A servo reducer drives a toothed-belt pulley behind the upright end plate of a machine base, and this piece carries the reducer from that plate. The plate is 10 mm steel and can be drilled. The pulley's axis is horizontal, parallel to the plate and 100 mm behind its rear face. The pulley is 160 mm across and reaches 30 mm to each side of its middle plane; the reducer's flange face is 60 mm from that plane. The reducer has a 110 mm spigot, 12 mm long, and four M8 threads on a 130 mm circle. The belt pulls the pulley toward the plate with about 3 kN plus twice the tension in its slack strand, peak torque is 229 N m either way, and reducer and motor weigh 18 kg. Yearly need: 12.

Only 30 mm lie between pulley and reducer. A 20 mm plate leaves 10 for the M8 heads, which are 8 high, so they clear the pulley by 2 mm.

The belt acts 50 mm from the plate's middle: 3,000 × 0.05 = 150 N m. Beside the 110 mm bore two limbs of 20 × 20 mm remain, with a modulus of 2,667 mm³ together, so the belt's pull bends them to about 56 MPa. Half the thickness would make it four times as much, near the yield of S235. That is with no tension left in the slack strand. With 3 kN left in it, the two strands pull with 9 kN and the limbs reach 169 MPa, still below the yield of 235 MPa.

I laser-cut the 180 × 150 mm outline with stock on the bore and the foot, then mill those two. The bore centres the reducer; the foot is milled square to the face on which the reducer's flange bears, because that decides whether the pulley stands square to the belt. The plate's edge is the foot. It has three M12 threads, 24 deep and 56 apart, and two 8 mm pin holes between them, so torque reversals can't shift it. The middle thread's drill point ends about 13 mm short of the bore. The bore has a 0.5 mm chamfer on the reducer's side to lead the spigot in.

CAD program (OpenSCAD, mm):

```openscad
// Motor bracket, lying flat. The origin is on the pulley's axis, in the face toward the pulley; X points away from the end plate, Y up along it, and Z toward the reducer.

$fn = 192;

PITCH = 1.75;  // M12
CORE = 10.2;   // M12
CLEAR = 9;     // M8
LEAD_IN = 0.5;
DOWEL = 8;
BED_REAR = 850;
LONG_SPACER = 30;
STROKE = 1000;
CARRIAGE_LENGTH = 460;
// spare lengths in the machine base; here they only help to place the end plate
LIMIT_MARGIN = 15;
BRAKING_WAY = 100;
BUFFER_LENGTH = 30;
BASE_FRONT = BED_REAR + LONG_SPACER;
BASE_PLATE = 10;
BASE_LENGTH = STROKE + CARRIAGE_LENGTH + 2 * (LIMIT_MARGIN + BRAKING_WAY + BUFFER_LENGTH);  // between the end plates
BASE_REAR = BASE_FRONT + BASE_LENGTH + 2 * BASE_PLATE;
BELT_PITCH = 8;
IDLER_Y = 990;
BELT_SPAN = 220 * BELT_PITCH;
PULLEY_Y = IDLER_Y + BELT_SPAN;
BRACKET_THICKNESS = 20;
BRACKET_LENGTH = 180;
BRACKET_HEIGHT = 150;
BRACKET_CORNER = 30;
BRACKET_SCREWS = [-56, 0, 56];
BRACKET_DOWELS = [-28, 28];
BRACKET_TAP = 24;
DOWEL_DEPTH = 14;
SPIGOT = 110;
REDUCER_CIRCLE = 130;

edge = BASE_REAR - PULLEY_Y;
eps = 0.01;

function drill_point(d) = d / 2 / tan(59);

// A drilled hole that goes down from the origin.
module blind(d, depth) {
    rotate_extrude()
        polygon([[0, eps], [d / 2, eps], [d / 2, -depth], [0, -depth - drill_point(d)]]);
}

// A threaded hole; depth is the thread's and the drill goes three pitches on.
module tapped(d, core, pitch, depth) {
    bottom = depth + 3 * pitch;
    rotate_extrude()
        polygon([
            [0, eps], [d / 2, eps], [d / 2, -depth], [core / 2, -depth],
            [core / 2, -bottom], [0, -bottom - drill_point(core)]
        ]);
}

module countersink(d, depth) {
    translate([0, 0, -depth - eps])
        cylinder(h = depth + 2 * eps, r1 = d / 2 - depth - eps, r2 = d / 2 + eps);
}

module motor_bracket_outline() {
    difference() {
        hull() {
            translate([edge, -BRACKET_HEIGHT / 2])
                square([BRACKET_LENGTH - BRACKET_CORNER, BRACKET_HEIGHT]);
            for (side = [-1, 1])
                translate([edge + BRACKET_LENGTH - BRACKET_CORNER, side * (BRACKET_HEIGHT / 2 - BRACKET_CORNER)])
                    circle(BRACKET_CORNER);
        }
        circle(d = SPIGOT);
    }
}

module motor_bracket() {
    difference() {
        linear_extrude(BRACKET_THICKNESS) motor_bracket_outline();

        translate([0, 0, BRACKET_THICKNESS])
            countersink(SPIGOT + 2 * LEAD_IN, LEAD_IN);

        for (a = [45 : 90 : 315])
            rotate([0, 0, a])
                translate([REDUCER_CIRCLE / 2, 0, -eps])
                    cylinder(h = BRACKET_THICKNESS + 2 * eps, d = CLEAR);

        for (y = BRACKET_SCREWS)
            translate([edge, y, BRACKET_THICKNESS / 2])
                rotate([0, -90, 0])
                    tapped(12, CORE, PITCH, BRACKET_TAP);

        for (y = BRACKET_DOWELS)
            translate([edge, y, BRACKET_THICKNESS / 2])
                rotate([0, -90, 0])
                    blind(DOWEL, DOWEL_DEPTH + 2);
    }
}

motor_bracket();
```
